- Twenty a year, one per furnace. The post stands on the furnace roof and carries one bearing of the shaft that hoists the charging door.
- Datum: roof plate's top, and the outer face of the 8 mm porch wall that stands under the plate.
- Bearing: UCP206 set upright, its foot 165 x 48, with two M14 bolts 121 apart. The shaft's axis is 454 above the roof and 42.9 in front of the mounting face. The foot's middle is 32 in from the datum face.
- Load: 5.4 kN x 770 / 826 = 5.0 kN downward, if the chain 56 from this bearing takes the drive's whole pull. The other bearing is 826 away.
- A light angle with a 5 mm leg stands on the post's top, along the outer edge.
- A sprocket turns beside the post: keep within 70 of the datum face.
- Warm, dusty air above the furnace.

A bearing foot needs a flat face with room for nuts behind it, and the load should go straight down into the porch wall. A channel of S235, 140 x 58 x 8, gives both. It is no rolled size, so it is welded from 8 mm plate: two flanges 58 wide and, between them, a web of 124.

- **Web outside:** it stands directly over the 8 mm porch wall, so its share of the load passes straight through the roof plate.
- **Flange 58 wide:** the 48 mm foot fits on it with 8 and 2 mm to spare. The open side leaves the nuts within reach of a spanner.
- **Length 544:** the bearing's foot ends at 536.5, so it is backed over its full height.
- **Holes 15.5 for M14,** at 393.5 and 514.5, through the bearing's flange only.
- **Strength:** 5.0 kN acts 113 mm in front of the post's middle. At the foot that gives 565 N·m / 76 cm³, about 7 MPa of bending. The bearing sets the section, not the load.

The model, in OpenSCAD:

```openscad
// Front post.

$fn = 96;

SIDES = [-1, 1];
SHELL_H = 1580;
ROOF_T = 6;
ROOF_Z = SHELL_H + ROOF_T;
PORCH_X = 370;
// the door's guides are of the same channel
POST_W = 140;
POST_D = 58;
POST_T = 8;
POST_TOP = 2130;
PILLOW_BOLTS = 121;
PILLOW_X = PORCH_X + 32;
PILLOW_HOLE = 15.5;
HOIST_Z = 2040;  // the shaft's axis, counted like SHELL_H from the shell's underside
eps = 0.01;

// Along z, open toward +x.
module channel(length, w = POST_W, depth = POST_D, t = POST_T) {
    linear_extrude(length)
        difference() {
            translate([0, -w / 2]) square([depth, w]);
            translate([t, t - w / 2]) square([depth - t + eps, w - 2 * t]);
        }
}

POST_HOLES = [for (s = SIDES) [PILLOW_X - PORCH_X, 0, HOIST_Z - ROOF_Z + s * PILLOW_BOLTS / 2]];  // UCP206

difference() {
    channel(POST_TOP - ROOF_Z);
    // through the flange at -y only
    for (at = POST_HOLES)
        translate(at)
            rotate([90, 0, 0])
                cylinder(d = PILLOW_HOLE, h = POST_W);
}
```
